Eight pipette pistons hang by their heads in a moving slide, and something must hold those heads in its face while rubber rings push them out with about 6 N each. The pistons stand at 9 mm pitch. Each has a 4 mm head and, right below it, a neck 2 mm across and 2 mm long, and must keep 0.4 mm of sideways float. The slide's face is 72 mm long, with holes for 2.2 mm thread-forming screws 9 and 27 mm either side of centre, 1.25 mm off the row. Two 4.9 mm rods meet the same face 8 mm off the row. Two round guide ears, 7.4 mm across at the face, stand 10 mm out of it, one on each side of the row and also centred 8 mm off it. The pistons should be gathered in the part on the bench, then fitted together.

The rings push with 8 x 6 = 48 N in all, spread along 72 mm, so a flat strip will do. I cut it by laser from 1.5 mm stainless 304. That thickness leaves 0.5 mm free in the 2 mm neck, so the strip bears on the heads alone.

The slots are 2.8 mm wide, which gives the 2 mm necks their 0.4 mm each way, and they still catch the 4 mm heads. They are open at one long edge: the pistons slide in from the side, hang there, and go into the slide together.

At 8 mm wide, the strip passes the two rods with 1.5 mm to spare, but the guide ears with only 8 - 3.7 - 4 = 0.3 mm, so it must not grow wider. Behind the slots a continuous band of 2.6 mm remains, wider than the sheet is thick. The four 2.5 mm screw holes lie in the webs between slots, so each screw holds down the two pistons beside it. Tumbling takes off the burrs.

The model, in build123d:

```python
"""Keeper."""

from build123d import *

PITCH = 9  # pitch 9, for 96-well plates
ROW = [(k - 3.5) * PITCH for k in range(8)]
TAPPING_CLEAR = 2.5
CARRIER_W = 72
KEEPER_H, KEEPER_T, KEEPER_SLOT = 8, 1.5, 2.8
KEEPER_SCREWS = [(k * PITCH, 1.25) for k in (-3, -1, 1, 3)]

with BuildPart() as keeper:
    with BuildSketch():
        Rectangle(CARRIER_W, KEEPER_H)
        with Locations(*[(y, -KEEPER_H / 2) for y in ROW]):
            SlotCenterToCenter(KEEPER_H, KEEPER_SLOT, rotation=90, mode=Mode.SUBTRACT)
        with Locations(*KEEPER_SCREWS):
            Circle(TAPPING_CLEAR / 2, mode=Mode.SUBTRACT)
    extrude(amount=KEEPER_T)

result = keeper.part
```
